This ring spaces a belt pulley from the rear bearing of a hand-driven grinding spindle, and turns with the spindle. Its datum is the bearing's rear face, which is flush with the flat rear face of the steel housing.
- Bearing: 8 x 16 x 5 mm, sealed. Its inner ring is 10.6 mm across; the outer ring and housing stand still.
- Spindle: 8 mm in diameter to 3.5 mm behind the datum, then 6 mm.
- The pulley's front face must stand 4 mm behind the datum.
- An M5 nut clamps pulley, ring and bearing together along the spindle.
- A second spindle, 22.5 mm away, carries the same ring.
- Grinding grit and coolant mist must be hindered from reaching the bearing seat.
- The fixture has two, so 1,200 a year are needed.

The collar has to pass the nut's clamping force to the inner ring without touching anything that stands still. A boss 10.6 mm across and 0.4 mm high does that: it matches the inner ring and holds the rest of the collar 0.4 mm off the outer ring and housing.

Behind the boss the collar widens to 20 mm. It covers the 16 mm bearing seat by 2 mm all round, so grit has to find its way through a 0.4 mm gap. Neighbouring collars still clear each other by 22.5 − 20 = 2.5 mm.

The full length of 4 mm sets the pulley's place. It also stands 0.5 mm beyond the end of the 8 mm journal, so the pulley presses on the collar and not on the spindle's step. The bore is reamed to 8.03 mm to slide on by hand. Free-cutting steel bar suits a small plain ring that is turned and takes no wear.

CAD program (OpenSCAD, mm):

```openscad
// Rear collar.

$fn = 96;

BREAK = 0.3;
SLIP = 0.03;
JOURNAL_D = 8;
INNER_D = 10.6;
COLLAR_D = 20;
REAR_COLLAR_L = 4;
BOSS_L = 0.4;

module ring(length) {
    bore_r = (JOURNAL_D + SLIP) / 2;

    rotate_extrude()
        polygon([
            [bore_r, 0],
            [INNER_D / 2, 0],  // bears on the inner ring only
            [INNER_D / 2, BOSS_L],
            [COLLAR_D / 2 - BREAK, BOSS_L],
            [COLLAR_D / 2, BOSS_L + BREAK],
            [COLLAR_D / 2, length],
            [bore_r, length]
        ]);
}

ring(REAR_COLLAR_L);
```
